Background: a 7-inch quadcopter needs its clockwise propeller (seen from above); the other hand is a separate job.

Requirements:
- Diameter 178 mm.
- It sits on a flat metal seat 12.5 mm across with fine serrations. An M5 stud stands 14.5 mm above the seat, and a flanged lock nut 6.5 mm high clamps the hub.
- It gives up to 25 N at 21,500 rpm, and about 4 N in the hover, where it spends most of its life.
- It has to survive grass and light knocks between -10 and +40 C.
- Our press does not fill long sections thinner than 1.25 mm.
- 4,000 a year, all alike in balance.

Knocks rule out a brittle plastic, so this is polycarbonate. It is moulded, because 12,000 twisted blades a year must come out alike.

Three blades share the load. Their pitch is 89 mm from about 24 mm radius outward. Further in the angle stays at 31 degrees: at 10 mm radius the full pitch would make the blade 8.6 mm tall, more than the hub. The chord is widest, 20 mm, at 35 mm radius.

Thickness falls from 2.8 mm near the hub to 1.3 mm at the tip. The section never goes below 1.25 mm until a 1.5 mm wedge runs out to a 0.3 mm trailing edge. At full speed a blade of about 2.3 g, centred near 44 mm, pulls 0.0023 x 0.044 x 2,250^2 = 510 N. On the bare blade's roughly 18 mm2 at the hub's edge that would be about 28 MPa. Thrust adds bending, which the pull partly straightens out; full-thrust bursts are to be tested. A sharp corner between blade and hub would about triple the pull's stress there, to 84 MPa against a yield of about 62 MPa: a blade could crack off. So each blade grows out of an oval root, which fades into it by 13 mm radius and meets the hub in a 0.5 mm radius all round; the hub's height has no room for much more. On the root's 27 mm2 the pull is 510 / 27 = 19 MPa, and the radius lifts it to about 2.1 x 19 = 40 MPa.

The hub is 13 mm across and 7 mm thick, which leaves the nut its thread. Six pockets from below thin its wall against sinks, and it has 0.5 degrees of draft.

The part in CadQuery (millimetres):

```python
"""Propeller CW."""

import math
import cadquery as cq

BLADES, HUB_D, HUB_H, HUB_BORE, HUB_DRAFT = 3, 13, 7, 5.1, 0.5
POCKETS, POCKET_R, POCKET_D, POCKET_H = 6, 4.5, 1.8, 5  # cored from below
BLADE_PITCH, ROOT_ANGLE, CAMBER = 89, 31, 0.035
ROOT_ROWS, ROOT_FILLET = [(4, 10, 4.6), (13, 7, 1.6)], 0.5  # the oval root's radius from the axis, width, thickness; its rounding at the hub
LEAST_T, TRAIL_T, TRAIL_L = 1.25, 0.3, 1.5  # the mould fills no thinner wall, so the blade keeps it from its round nose to a wedge at the trailing edge
AEROFOIL = [(0, 0.7), (0.25, 1), (0.6, 0.7), (1, 0)]  # share of the way from the nose to the wedge, share of the thickness over the least
BLADE_ROWS = [  # radius, chord, thickness, lead of the chord's middle, its height
    (4, 8, 3.0, 0, 3.5), (10, 10.5, 2.8, 0.3, 3.5), (17, 15, 2.4, 0.8, 3.5), (25, 18.5, 2.1, 1.2, 3.5), (35, 20, 1.8, 1.4, 3.4), (47, 19, 1.65, 1.5, 3.3),
    (59, 16.5, 1.5, 1.4, 3.2), (70, 14, 1.4, 1.2, 3.1), (79, 11.5, 1.35, 0.7, 3), (85, 9.2, 1.3, 0.2, 3), (88, 6, 1.3, -0.3, 3), (89, 4, 1.3, -0.5, 3)]


def blade_point(row, hand, aft, above=0):
    """A point of a section, so far aft of its nose and above its camber line."""
    r, chord, _, lead, height = row
    angle, u = min(math.atan(BLADE_PITCH / (2 * math.pi * r)), math.radians(ROOT_ANGLE)), aft / chord
    ahead, up = chord / 2 - aft, CAMBER * chord * (4 * u * (1 - u) - 0.5) + above
    return cq.Vector(r, hand * (lead + ahead * math.cos(angle) - up * math.sin(angle)), height + ahead * math.sin(angle) + up * math.cos(angle))


def half_thickness(row, full=AEROFOIL[0][1]):
    """Also the radius of the nose."""
    return (LEAST_T + full * (row[2] - LEAST_T)) / 2


def blade_section(row, hand):
    chord, nose, edge = row[1], half_thickness(row), blade_point(row, hand, row[1])
    upper, lower = ([blade_point(row, hand, nose + u * (chord - nose - TRAIL_L), side * half_thickness(row, full)) for u, full in AEROFOIL] for side in (1, -1))
    half_trail = cq.Vector(0, 0, TRAIL_T / 2)
    wedge = [lower[-1], edge - half_trail, edge + half_trail, upper[-1]]
    return cq.Wire.assembleEdges([
        cq.Edge.makeSpline(upper[::-1]), cq.Edge.makeThreePointArc(upper[0], blade_point(row, hand, 0), lower[0]), cq.Edge.makeSpline(lower),
        *(cq.Edge.makeLine(a, b) for a, b in zip(wedge, wedge[1:]))])


def root_section(r, wide, thick, hand):
    """An oval that encloses the blade at the hub, and lies inside it further out."""
    angle = math.radians(ROOT_ANGLE)
    center, along = cq.Vector(r, 0, HUB_H / 2), cq.Vector(0, hand * math.cos(angle), math.sin(angle))
    return cq.Wire.assembleEdges([
        cq.Edge.makeEllipse(wide / 2, thick / 2, pnt=center, dir=cq.Vector(1, 0, 0), xdir=along, angle1=start, angle2=start + 180)
        for start in (-90, 90)])


hand = -1

blade = cq.Solid.makeLoft([blade_section(row, hand) for row in BLADE_ROWS])
root = cq.Solid.makeLoft([root_section(*row, hand) for row in ROOT_ROWS])
draft = HUB_H * math.tan(math.radians(HUB_DRAFT))
hub = cq.Solid.makeCone(HUB_D / 2, HUB_D / 2 - draft, HUB_H)
pocket = cq.Solid.makeCone(POCKET_D / 2, POCKET_D / 2 - draft, POCKET_H)
around = cq.Workplane("XY").polarArray(0, 0, 360, BLADES)

prop = (
    cq.Workplane(obj=hub)
    .rotate((0, 0, 0), (0, 0, 1), 180 / BLADES)  # turned so that its seam lies between two roots
    .union(around.eachpoint(lambda loc: root.moved(loc)))
)
prop = (
    prop.edges()
    .filter(lambda edge: all(  # where the roots meet the hub
        0.1 < v.Z < HUB_H - 0.1 and math.hypot(v.X, v.Y) < HUB_D / 2 + 0.1 for v in edge.Vertices()))
    .fillet(ROOT_FILLET)
)
prop = (
    prop.union(around.eachpoint(lambda loc: blade.moved(loc)))
    .cut(cq.Workplane("XY").circle(HUB_BORE / 2).extrude(HUB_H))
    .cut(cq.Workplane("XY").polarArray(POCKET_R, 180 / POCKETS, 360, POCKETS).eachpoint(lambda loc: pocket.moved(loc)))
)

result = prop
```
